Dust and fine chips fall on the jaw end of a small gripper. This part keeps them off the drive pin beneath.
- Datum: centre of the head's top face, z up, x across the jaws.
- Seat in the head: 14.2 × 12.2 mm (x, y), 1 mm deep, with 1.6 mm corners.
- Below the seat: an opening 10.6 mm wide in y, down to z −6.8, widening to 11.8 mm between z −5 and −6.8.
- Pry notch in the head: 3 mm wide at x 0, from the seat out through the +y side, down to z −1.6.
- Rod fork: 6.5 × 10.4 mm (x, y), rising to z −1.7. Jaw arms run along x within 2.5 mm of the centre and rise to z −1.5.
- It goes in by hand and comes out with a blade under one long edge, without loose fasteners.
- Needed: 3,000 a year.

It should snap in and survive removal, which suits a springy plastic. I mould it in acetal.

The plate is 14 × 12 × 1 mm. It fills the seat with 0.1 mm of play all round and clears the risen fork by 0.7 mm. Four hooks hang at x ±4.7 mm, beside the fork and outside the jaw arms.

Each hook is 1.6 mm wide and 0.8 mm thick at its root, and catches 4 mm below the plate. The barb stands out 0.5 mm and must bend in about 0.4 mm to pass the 10.6 mm opening. That strains the root by roughly 1.5 × 0.8 × 0.4 / 4.4² = 2.5%, which acetal takes. The barb slopes about 30° going in and 45° coming out, so a blade can release it.

A 2.2 mm window in the plate's edge lies over each barb. The mould reaches the catch through it in the opening direction, so no side slide is needed. The hooks have 1° of draft.

The model, in build123d:

```python
"""Dust cover. Here z = 0 is the plate's underside, 1 mm below the head's top face."""

from math import radians, tan
from build123d import *

FORK_PLAY = 0.2
FORK_T = 10.4
COVER_L, COVER_W, COVER_T, COVER_R, COVER_PLAY, DRAFT = 14, 12, 1, 1.5, 0.1, 1  # rests on the seat's floor along both long edges
HOOK_X, HOOK_W, HOOK_T, HOOK_L = 4.7, 1.6, 0.8, 4  # four snap hooks
HOOK_WINDOW_W = 2.2  # the mould reaches each barb through the plate's edge
BARB, BARB_LAND, BARB_LEAD = 0.5, 0.2, 0.9  # 30 degrees going in, 45 coming out
FORK_ROOM_W = FORK_T + FORK_PLAY
HOOK_Y = FORK_ROOM_W / 2 - COVER_PLAY
HOOK_LEAN = HOOK_L * tan(radians(DRAFT))
BARB_CREST = HOOK_L + BARB - HOOK_LEAN


def snap_hook():
    """One of the cover's hooks, hanging from a window in the plate's +y edge."""
    edge, crest = HOOK_Y, BARB_CREST
    tip = crest + BARB_LAND + BARB_LEAD
    with BuildPart() as hook:
        with BuildSketch(Plane.YZ):
            Polygon((edge, 0), (edge - HOOK_T, 0), (edge - HOOK_T + tip * tan(radians(DRAFT)), -tip), (edge, -tip),
                    (edge + BARB, -crest - BARB_LAND), (edge + BARB, -crest), (edge + HOOK_LEAN, -HOOK_L), align=None)
        extrude(amount=HOOK_W, both=True)
        with BuildSketch(Plane.XZ):
            Trapezoid(HOOK_W, tip, 90 - DRAFT, rotation=180, align=(Align.CENTER, Align.MIN))
        extrude(amount=COVER_W, both=True, mode=Mode.INTERSECT)
    return hook.part


with BuildPart() as cover:
    with BuildSketch():
        RectangleRounded(COVER_L, COVER_W, COVER_R)
        with GridLocations(2 * HOOK_X, COVER_W, 2, 2):
            Rectangle(HOOK_WINDOW_W, COVER_W - 2 * HOOK_Y, mode=Mode.SUBTRACT)
    extrude(amount=COVER_T)
    with Locations((HOOK_X, 0), (-HOOK_X, 0)), PolarLocations(0, 2):
        add(snap_hook())

result = cover.part
```
